Each end of our small locomotive needs a coupling jaw for wagon drawbars.

Datum: track centre on the end beam's outer face, at the nominal drawbar height. The beam is a hollow aluminium profile, 45 mm high, with its middle 8.5 mm above datum. Two M10 bolts come through it from behind, 20 mm either side of centre.

The drawbar's eye is 12 mm thick, takes a loose 20 mm vertical pin and reaches 20 mm past the pin's centre. It may sit 15 mm high or low. The locomotive rises and falls 15 mm at each axle; the axles are 1100 mm apart and the pin stands 332 mm beyond the nearer one, so when one end dips as the other lifts, the jaw moves 24 mm. A spring clip through the pin needs 9 mm under the jaw's upper arm. The drawbar swings sideways in curves. Peak pull is 1440 N. Outdoors, two a year.

The drawbar wanders 39 mm up and down, so the jaw is tall rather than snug: a 102 mm opening between a 7 mm upper arm and a 15 mm lower one, open at both sides for the swing. It is milled from one 6061-T6 block, 66 × 64 × 124 mm, in two set-ups. A welded steel jaw would need its pin holes lined up afterwards; here both are drilled in one pass, 20.5 mm.

The upper arm is the thinner one to make room for the clip: above the datum the wander, half the eye and the clip need 39 + 6 + 9 = 54 mm. Under a 15 mm arm there would be 47, 7 mm short, and a high eye would strike the clip. The block can't grow taller, as the control box's plug is in the way at the front. So the upper arm is 7 mm thick, which gives 55 mm above the datum. The pin's designer is asked to put the clip's hole 13.5 mm under the pin's head, 8 mm higher than a 15 mm arm would have it. With the drawbar at its highest the thinner arm takes about 1190 N, and 1190 / (7 × 20) = 8.5 MPa under the pin is little for 6061-T6. Below the datum 45 mm are needed, and the 47 suffice.

The holes lie 42 mm from the beam and 26 mm from the jaw's back wall, which clears the eye's 20 mm.

The 16 mm back wall is tapped M10 on the beam's middle line. With the drawbar at its lowest, the lower arm takes about 1240 N, 63 mm from the bolts. That bends the wall to 40 MPa across the threads. The opening's inner corners have a 4 mm radius.

The model, in FreeCAD:

```python
"""Coupler. A jaw for the drawbar; its back lies on y = 0 and its underside on z = 0, 62 mm below the brief's datum."""

import FreeCAD as App
import Part
from FreeCAD import Vector

HALF = 22.5
CHASSIS_Z = 305
COUPLER, COUPLER_Z, COUPLER_BACK, COUPLER_JAW, COUPLER_PIN_Y, COUPLER_BOLTS = (66, 64, 124), 212, 16, 15, 42, 20
COUPLER_TOP = 7  # the upper arm, thinner than the lower one so that the pin's clip has room over a high eye
COUPLING_D = 20
COUPLING_PLAY = 0.5
UP = Vector(0, 0, 1)
FRONT = Vector(0, -1, 0)
SIDES = (-1, 1)


def rod(start, way, d, length):
    """A cylinder from a point along a direction."""
    return Part.makeCylinder(d / 2, length, Vector(*start), way)


def block(x, y, z, radius=0, along=UP):
    """A box between limits in x, y and z; one number stands for that width about the middle. Its edges along one axis may be round."""
    limits = [sorted(v) if isinstance(v, tuple) else (-v / 2, v / 2) for v in (x, y, z)]
    box = Part.makeBox(*(b - a for a, b in limits), Vector(*(a for a, _ in limits)))
    if not radius:
        return box
    edges = [e for e in box.Edges if e.tangentAt(e.FirstParameter).cross(along).Length < 1e-6]
    return box.makeFillet(radius, edges)


COUPLER_BOLT_Z = CHASSIS_Z - HALF - COUPLER_Z

width, depth, height = COUPLER
coupler = block(width, (-depth, 0), (0, height))
coupler = coupler.cut(
    block(2 * width, (-2 * depth, -COUPLER_BACK), (COUPLER_JAW, height - COUPLER_TOP), 4, Vector(1, 0, 0))
)
coupler = coupler.cut(rod((0, -COUPLER_PIN_Y, 0), UP, COUPLING_D + COUPLING_PLAY, height))
for s in SIDES:
    coupler = coupler.cut(rod((s * COUPLER_BOLTS, 0, COUPLER_BOLT_Z), FRONT, 10, COUPLER_BACK))

result = coupler.removeSplitter()
Part.show(result)
```
